On the right side of a robot's shoulder a pinion rolls round a fixed gear, close to hands and cables. It needs a cover that moves with the gearbox. Datum: the pinion's axis; heights are outward from the gearbox's middle.

- Gearbox lid: outer face at 20 mm. Two of its M3 screws may hold the cover; they lie 27 mm from the axis on the side away from the fixed gear, 19 mm above and below it. Their holes are countersunk to 6.8 mm; over the cover they get button heads, 5.7 mm across.
- Pinion: 39 mm across, from 21 to 34 mm. An 18 mm washer and a screw head stand out beyond it, and must stay reachable.
- Fixed gear: 63 mm across, from 24 to 34 mm. Its centre is 47 mm toward the shoulder and 10 mm below the axis.
- A fixed plate, rounded to 24 mm radius about that same centre, begins at 34 mm.
- The cover swings round the fixed gear through 180 degrees.
- Ten a year; touch loads only.

The shape is a cup with two curved bites out of it, and only ten are made. Printed in PA12, it needs no tool.

The cup is 21 mm in inside radius, 1.5 mm clear of the pinion's tips, with a 2 mm wall. Its roof lies from 35 to 37 mm. A 21 mm hole in it lets the washer and screw head through, so the screw can be tightened with the guard on.

The cover swings about the fixed gear's centre, so both bites are arcs round that centre and the gaps stay the same at every angle. One has a radius of 33 mm and clears the gear by 1.5 mm. The other, 27 mm, clears the fixed plate by 3 mm where the roof passes it.

Two lugs, 2 mm thick, reach out to the lid's screws on the side away from the mesh. The 5.7 mm screw heads lie wholly over the lid's 6.8 mm countersinks: tightening would bend lugs with a flat underside into these, and the screws, which also hold the lid, would work slack. So each lug has a 90 degree cone underneath, round the screw hole, 6.8 mm across and 1 mm high, which bears in the countersink. At that height its tip still has 0.7 mm of wall round the hole; at 1.5 mm it would have 0.2, too thin to print well. The roof's outer edge is rounded to 1.5 mm, so that cables slide over it.

CAD program (FreeCAD, mm):

```python
"""Right pinion guard."""

import math
import FreeCAD as App
import Part
from FreeCAD import Vector

CLEAR = {2: 2.4, 2.5: 2.9, 3: 3.4, 4: 4.5, 5: 5.5, 6: 6.6}
BEARINGS = {"6902": (15, 28, 7), "6900": (10, 22, 6), "6800": (10, 19, 5), "6804": (20, 32, 7), "7001": (12, 28, 8)}
SHIM = 1
MODULE = 1.5
GEAR_W = 13
SHORT_SPACER = 2.5
WHEEL_HUB = 21
BOX_W = 34
LID_T, LID_PITCH = 3, (54, 38)
LID_IN, LID_OUT = WHEEL_HUB / 2 + SHIM, BOX_W / 2 + LID_T
HUB_X, HUB_W = LID_IN + BEARINGS["6902"][2] + SHORT_SPACER, GEAR_W  # what a wheel shaft drives
CHEEK_R = 24
SHOULDER_TEETH, SHOULDER_PINION_TEETH = 40, 24
GUARD_WALL, GUARD_GAP = 2, 1.5  # round the shoulder's pinions
GUARD_CONE = (6.8, 1)  # under each lug, across and high; it bears in the lid's countersink
UPPER_LIFT = 10
UPPER_ROOT = math.sqrt((MODULE * (SHOULDER_TEETH + SHOULDER_PINION_TEETH) / 2) ** 2 - UPPER_LIFT**2)


def corners(dx, dy, centre=(0, 0)):
    return [(centre[0] + i * dx / 2, centre[1] + j * dy / 2) for i in (1, -1) for j in (1, -1)]


def holes(part, z, points, d, depth):
    """Holes down into the face that lies at this height."""
    for x, y in points:
        part = part.cut(Part.makeCylinder(d / 2, depth, Vector(x, y, z - depth)))
    return part.removeSplitter()


LID_SCREWS = corners(*LID_PITCH)
GUARD_SCREWS = LID_SCREWS[:2]  # the lid's two on the side away from the fixed gear


def make_lug(point):
    """A round-ended lug from inside the cup's wall out to the screw."""
    reach = math.hypot(*point)
    a, b = Vector(0.6 * reach, -4, LID_OUT), Vector(reach, -4, LID_OUT)
    c, d = Vector(reach, 4, LID_OUT), Vector(0.6 * reach, 4, LID_OUT)
    outline = Part.Wire([
        Part.LineSegment(a, b).toShape(),
        Part.Arc(b, Vector(reach + 4, 0, LID_OUT), c).toShape(),
        Part.LineSegment(c, d).toShape(),
        Part.LineSegment(d, a).toShape(),
    ])
    lug = Part.Face(outline).extrude(Vector(0, 0, GUARD_WALL))
    return lug.rotated(Vector(0, 0, 0), Vector(0, 0, 1), math.degrees(math.atan2(point[1], point[0])))


def make_left_pinion_guard():
    """A cup over the pinion that follows the fixed gear's tips. Its x is along the upper arm, and z = 0 is the gearbox's middle."""
    inside, roof = MODULE * (SHOULDER_PINION_TEETH / 2 + 1) + GUARD_GAP, HUB_X + HUB_W + 1
    guard = Part.makeCylinder(inside + GUARD_WALL, roof + GUARD_WALL - LID_OUT, Vector(0, 0, LID_OUT))
    guard = guard.makeFillet(1.5, [e for e in guard.Edges if e.CenterOfMass.z > roof + GUARD_WALL - 0.01])
    guard = guard.multiFuse([make_lug(point) for point in GUARD_SCREWS]).removeSplitter()
    cones = [
        Part.makeCone(GUARD_CONE[0] / 2 - GUARD_CONE[1], GUARD_CONE[0] / 2, GUARD_CONE[1], Vector(x, y, LID_OUT - GUARD_CONE[1]))
        for x, y in GUARD_SCREWS
    ]
    guard = guard.multiFuse(cones).removeSplitter()
    guard = holes(guard, roof, [(0, 0)], 2 * inside, roof)
    guard = holes(guard, roof, [(-UPPER_ROOT, -UPPER_LIFT)], MODULE * (SHOULDER_TEETH + 2) + 2 * GUARD_GAP, roof)
    guard = holes(guard, roof + GUARD_WALL, [(-UPPER_ROOT, -UPPER_LIFT)], 2 * (CHEEK_R + 3), roof)
    guard = holes(guard, roof + GUARD_WALL, [(0, 0)], 21, GUARD_WALL)
    guard = holes(guard, LID_OUT + GUARD_WALL, GUARD_SCREWS, CLEAR[3], GUARD_WALL + GUARD_CONE[1])
    return guard


result = make_left_pinion_guard().mirror(Vector(0, 0, 0), Vector(1, 0, 0))
Part.show(result)
```
